Right-hand upright of a delivery robot's cargo tower. Datum: floor under the robot's middle; x right, y rear, z up, mm.

- Deck at z = 253, M5 at (x, y): (184, -168), (174, -8), (184, 120)
- Shelves against x = 162, M4 at (y, z): (-134, 266), (86, 270), (-134, 626), (86, 630), (-140, 899), (25, 899). Cargo fills the inside.
- Door rails outside, on x = 164, five M3 at 50 pitch: y = 138 about z = 714; y = 60 about z = 486, this one on a 15 mm bar that lies on x = 164
- Door stops, M3: y = 138, z = 537 and 891
- Motor inside: shaft (100, 943), M4 48 x 30 about (89, 943)
- Belt idler, M5: (100, 293), adjustable
- Covers at x = 142: front y = -221, z = 320, 590, 860; rear y = 155, z = 612, 942. Side, M4: (-120, 930), (25, 930)
- Cables: (-45, 940), (40, 305), (60, 718)
- 200 N down; 2,000 yearly

Nearly everything bolts to one upright plane, so the frame is a single 2 mm steel sheet between x = 162 and 164. Laser cutting places all the holes in one go, which keeps rails, motor and idler in line with each other. Zinc plating follows bending.

The flanges go where there is room. Three feet, 50 wide, bend outward, because cargo fills the inside and their screws must be reached. The front edge bends inward as a rim 620 long; it takes the front cover's three screws and stiffens the tall free edge. Two tabs at the rear hold the door frame.

Press-in nuts give threads that 2 mm sheet can't. The idler sits in an upright slot with 9 mm of travel, for tightening the belt.

Six windows between the screw rows save 194 x 490 x 2 mm of steel, about 1.5 kg, and leave a band under each rail and shelf.

CAD program (build123d, mm):

```python
"""Right side frame."""

import math
from build123d import *

WALL = 3
DOOR_TRAVEL = 288
SHEET, PLATE = 2, 3
CLEAR = {3: 3.4, 4: 4.5, 5: 5.5}  # ISO 273 medium
TAPPING_CLEAR = 3.4
NUT_HOLE = {3: 4.2, 4: 5.4, 5: 6.4}
GROMMET_HOLE, SMALL_GROMMET_HOLE = 20, 12
TOWER_DECK_Z = 250
TOWER_DECK_TOP = TOWER_DECK_Z + PLATE
FEET, FOOT_W = ((184, -168), (174, -8), (184, 120)), 50  # of a side frame: the last two stand on posts, and the first holds up the tower deck's front
RISER_Y = -45
RISER_TOP_Z = 940
FRAME_X, FRAME_FRONT_Y, FRAME_REAR_Y, FRAME_TOP_Z, FRAME_LEG = 164, -221, 155, 966, 32  # outer faces of the side frames
FRAME_WINDOW_YS, FRAME_WINDOW_ZS = ((-185, -90), (-25, 34), (80, 120)), ((320, 615), (680, 875))
SHELL_SCREW_X, SHELL_SCREW_ZS = 142, (320, 590, 860)
PANEL_WELL_YS = (-120, 25)
PANEL_WELL_Z = 930
FACE_Y = 194
FACE_WELL_X = 142
FACE_WELL_ZS = (612, 942)
BIN_FALL = 1
LOWER_BIN_Z = 288
UPPER_BIN_Z = 648
SHELF_Y = -24
SHELF_SCREWS = 220
SHELF_SCREW_DROP = 13
TOP_DECK_SCREW_YS = (-140, 25)
TOP_DECK_SCREW_Z = 899
RAIL_PITCH = 25
RAIL_SCREWS = [k * 2 * RAIL_PITCH for k in range(-2, 3)]
LOWER_RAIL_Y, UPPER_RAIL_Y, LOWER_ARM_Z, UPPER_ARM_Z, ARM_H = 138, 60, 570, 630, 54
LOWER_RAIL_Z, UPPER_RAIL_Z = LOWER_ARM_Z + DOOR_TRAVEL / 2, UPPER_ARM_Z - DOOR_TRAVEL / 2
BUFFER_D = 12
BUFFER_AT, WIRE_HOLE_AT = (DOOR_TRAVEL + ARM_H + BUFFER_D) / 2, 232
END_SWITCH_AT = 195
END_SWITCH_HOLES = 12
BELT_Y = 100
BELT_LENGTH = 1360
PULLEY_TEETH = 30
BELT_PITCH = 2
BELT_SPAN = (BELT_LENGTH - PULLEY_TEETH * BELT_PITCH) / 2
MOTOR_Z = 943
MOTOR_HOLES = (48, 30)
MOTOR_HOLES_OFFSET = -11
IDLER_Z = MOTOR_Z - BELT_SPAN
UP = (Align.CENTER, Align.CENTER, Align.MIN)


def rise(degrees):
    return math.tan(math.radians(degrees))


def facing(y, way, x=0, z=0):
    """An upright plane at y that looks along way * y; its own y is the height."""
    return Plane((x, y, z), (-way, 0, 0), (0, way, 0))


def sideways(x, way, y=0, z=0):
    """An upright plane at x that looks along way * x; its own y is the height."""
    return Plane((x, y, z), (0, way, 0), (way, 0, 0))


def level(z, way=1, x=0, y=0):
    return Plane((x, y, z), (1, 0, 0), (0, 0, way))


def grid(size, centre=(0, 0)):
    """The four corners of a hole pattern."""
    return [(centre[0] + i * size[0] / 2, centre[1] + j * size[1] / 2) for i in (-1, 1) for j in (-1, 1)]


def outline(points):
    """A closed outline; a third number rounds that corner."""
    flat = [p[:2] for p in points]
    turn = sum(a[0] * b[1] - b[0] * a[1] for a, b in zip(flat, flat[1:] + flat[:1]))
    with BuildSketch() as shape:
        Polygon(*(flat if turn > 0 else flat[::-1]), align=None)
        for x, y, radius in (p for p in points if len(p) > 2):
            fillet(shape.vertices().sort_by_distance((x, y, 0))[0], radius)
    return shape.sketch


def oblong(width, height, radius=0, at=(0, 0)):
    with BuildSketch() as shape:
        with Locations(at):
            if radius * 2 >= height:
                SlotOverall(width, height)
            elif radius:
                RectangleRounded(width, height, radius)
            else:
                Rectangle(width, height)
    return shape.sketch


def pad(plane, sketch, length, taper=0):
    """The sketch raised from the plane; a taper narrows it as it rises."""
    with BuildPart() as solid:
        with BuildSketch(plane):
            add(sketch)
        extrude(amount=length)
        if taper:
            draft([f for f in solid.faces() if abs(f.normal_at().dot(plane.z_dir)) < 0.5], plane, taper)
    return solid.part


def peg(plane, diameter, length, taper=0):
    """A round boss or hole from the plane; a taper widens it as it goes."""
    with BuildPart(plane) as solid:
        if taper:
            Cone(diameter / 2, diameter / 2 + length * rise(taper), length, align=UP)
        else:
            Cylinder(diameter / 2, length, align=UP)
    return solid.part


def bent(points, thickness):
    """The section of a bent sheet: it lies to the left of the line through the points, with inside radii of one thickness."""
    line = [Vector(p) for p in points]
    ways = [(b - a).normalized() for a, b in zip(line, line[1:])]
    near, far = [], []
    for point, before, after in zip(line, ways[:1] + ways, ways + ways[-1:]):
        left = Vector(-before.Y - after.Y, before.X + after.X)
        shifted = point + left * (thickness / (1 + before.dot(after)))
        turn = before.cross(after).Z
        radii = [(), ()] if abs(turn) < 1e-6 else [(2 * thickness,), (thickness,)][::1 if turn > 0 else -1]
        near.append((point.X, point.Y, *radii[0]))
        far.append((shifted.X, shifted.Y, *radii[1]))
    return outline(near + far[::-1])


def flange(edge, out, up, width, leg, thickness, angle=90):
    """A flange that bends toward up from the middle of a sheet's edge. edge lies on the face outside the bend; leg counts from the outer corner."""
    corner = 2 * thickness * rise(angle / 2)
    tip = (corner + leg * math.cos(math.radians(angle)), leg * math.sin(math.radians(angle)))
    plane = Plane(edge, out, Vector(out).cross(Vector(up)))
    return pad(plane.offset(-width / 2), bent([(-1, 0), (corner, 0), tip], thickness), width)


def holes(places, diameter):
    """A sketch of like holes."""
    with BuildSketch() as pattern:
        with Locations(*places):
            Circle(diameter / 2)
    return pattern.sketch


def nut_holes(seats, size, thickness):
    """A nut's seat lies on the face that it is pressed into, and looks away from the sheet."""
    return [peg(seat.offset(-thickness), NUT_HOLE[size], thickness) for seat in seats]


def shelf_place(bin_z):
    """The middle of a shelf's top; it falls with the floor of the liner that lies on it."""
    return Location((0, SHELF_Y, bin_z - WALL - (FACE_Y - WALL - SHELF_Y) * rise(BIN_FALL)), (BIN_FALL, 0, 0))


def beam_screws():
    """Where the shelves and the top deck are screwed to a side frame: (y, z)."""
    shelves = [(shelf_place(z) * Pos(0, dy * SHELF_SCREWS / 2, -SHELF_SCREW_DROP)).position for z in (LOWER_BIN_Z, UPPER_BIN_Z) for dy in (-1, 1)]
    return [(p.Y, p.Z) for p in shelves] + [(y, TOP_DECK_SCREW_Z) for y in TOP_DECK_SCREW_YS]


MOTOR_SCREWS = grid(MOTOR_HOLES, (BELT_Y + MOTOR_HOLES_OFFSET, MOTOR_Z))
WIRE_HOLES = {1: [(UPPER_RAIL_Y - 20, UPPER_RAIL_Z - END_SWITCH_AT + 14), (UPPER_RAIL_Y, UPPER_RAIL_Z + WIRE_HOLE_AT)], -1: [(LOWER_RAIL_Y, LOWER_RAIL_Z + end * WIRE_HOLE_AT) for end in (-1, 1)]}


def frame_nuts(side, size):
    """M3 for the rails and for the lower door's buffers or switches; M4 for the side panel and the door frame."""
    inside = lambda places: [sideways(side * (FRAME_X - SHEET), -side, y, z) for y, z in places]
    if size == 4:
        return inside([(y, PANEL_WELL_Z) for y in PANEL_WELL_YS]) + [facing(FRAME_REAR_Y - SHEET, -1, side * FACE_WELL_X, z) for z in FACE_WELL_ZS]
    ends = [(LOWER_RAIL_Y, LOWER_RAIL_Z + end * BUFFER_AT) for end in (-1, 1)] if side > 0 else grid((END_SWITCH_HOLES, 2 * END_SWITCH_AT), (LOWER_RAIL_Y, LOWER_RAIL_Z))
    return inside([(y, z + along) for y, z in ((LOWER_RAIL_Y, LOWER_RAIL_Z), (UPPER_RAIL_Y, UPPER_RAIL_Z)) for along in RAIL_SCREWS] + ends)


side = 1

inner, bend = FRAME_X - SHEET, 2 * SHEET
front, rear, low = FRAME_FRONT_Y + bend, FRAME_REAR_Y - bend, TOWER_DECK_TOP + bend
web = Plane((side * inner, 0, 0), (0, 1, 0), (1, 0, 0))
with BuildPart() as frame:
    with BuildSketch(web):
        add(outline([(front, low + 10), (front + 20, low + 10), (front + 24, low), (rear, low), (rear, FRAME_TOP_Z, 4), (front, FRAME_TOP_Z, 10)]))
        for ys in FRAME_WINDOW_YS:
            for zs in FRAME_WINDOW_ZS:
                add(oblong(ys[1] - ys[0], zs[1] - zs[0], 10, (sum(ys) / 2, sum(zs) / 2)), mode=Mode.SUBTRACT)
        add(holes(beam_screws() + MOTOR_SCREWS, CLEAR[4]), mode=Mode.SUBTRACT)
        add(holes([(BELT_Y, MOTOR_Z)], 14), mode=Mode.SUBTRACT)
        add(holes([(RISER_Y, RISER_TOP_Z)], GROMMET_HOLE), mode=Mode.SUBTRACT)
        add(holes(WIRE_HOLES[side], SMALL_GROMMET_HOLE), mode=Mode.SUBTRACT)
        with Locations((BELT_Y, IDLER_Z + 1.5)):  # the idler slides down to tighten the belt
            SlotCenterToCenter(9, CLEAR[5], rotation=90, mode=Mode.SUBTRACT)
    extrude(amount=side * SHEET)
    for x, y in FEET:
        add(flange((side * inner, y, low), (0, 0, -1), (side, 0, 0), FOOT_W, FRAME_LEG, SHEET))
        add(peg(level(TOWER_DECK_TOP, 1, side * x, y), CLEAR[5], SHEET), mode=Mode.SUBTRACT)
    add(flange((side * FRAME_X, front, SHELL_SCREW_ZS[1]), (0, -1, 0), (-side, 0, 0), SHELL_SCREW_ZS[2] - SHELL_SCREW_ZS[0] + 80, FRAME_LEG, SHEET))
    add([peg(facing(FRAME_FRONT_Y, 1, side * SHELL_SCREW_X, z), TAPPING_CLEAR, SHEET) for z in SHELL_SCREW_ZS], mode=Mode.SUBTRACT)
    for z in FACE_WELL_ZS:
        add(flange((side * FRAME_X, rear, z), (0, 1, 0), (-side, 0, 0), 30, FRAME_LEG, SHEET))
    for size in (3, 4):
        add(nut_holes(frame_nuts(side, size), size, SHEET), mode=Mode.SUBTRACT)

result = frame.part
```
